In a parts feeder, an air cylinder knocks a flexible plastic disc from below so that the small parts on it flip over; design the head that goes on its piston rod. The rod is 10 mm thick with an M5 thread 10 mm deep in its end, moves 10 mm and pushes with up to 188 N. Measured from the retracted rod end, a fixed plate with a 28 mm wide slot lies from 14 to 18.8 mm up and the disc's underside at 19 mm; the disc must be lifted about 3 mm without being cut, in a dry hall, and 300 heads are needed a year.

The height follows from the stroke: 19 + 3 − 10 = 12 mm. At rest the top is then 2 mm below the slotted plate.

A diameter of 24 mm leaves 2 mm to each side of the slot. The upper edge is rounded to 4 mm, because the disc bends over it at every blow and a sharp edge would mark it. The flat that remains, between 11 and 16 mm across, has 106 mm², so even the full 188 N presses with only 1.8 MPa.

An M5 cap screw goes down the middle. Its counterbore is 6 mm deep, which sinks the 5 mm head below the striking face and leaves 6 mm of metal under it. The counterbore's mouth lies in the striking face, where a sharp edge can mark the disc too. It is therefore chamfered by 0.5 mm, which is why the flat begins at 11 mm across and not at 10.

The piece is turned from 6061 bar. It weighs about 12 g; steel would be nearly three times as heavy and slow the piston's start.

CAD program (CadQuery, mm):

```python
"""Hammer."""

import cadquery as cq

CLEAR = 5.5
COUNTERBORE = 10
LEAD = 0.5  # chamfer of the lower outer edge and of the counterbore's mouth, which the disc touches

r, h = 24 / 2, 12

hammer = (
    cq.Workplane("XZ")
    .moveTo(CLEAR / 2, 0)
    .lineTo(r - LEAD, 0)
    .lineTo(r, LEAD)
    .lineTo(r, h - 4)
    .tangentArcPoint((r - 4, h), relative=False)
    .lineTo(COUNTERBORE / 2 + LEAD, h)
    .lineTo(COUNTERBORE / 2, h - LEAD)
    .lineTo(COUNTERBORE / 2, h - 6)
    .lineTo(CLEAR / 2, h - 6)
    .close()
    .revolve(360, (0, 0, 0), (0, 1, 0))
)

result = hammer
```
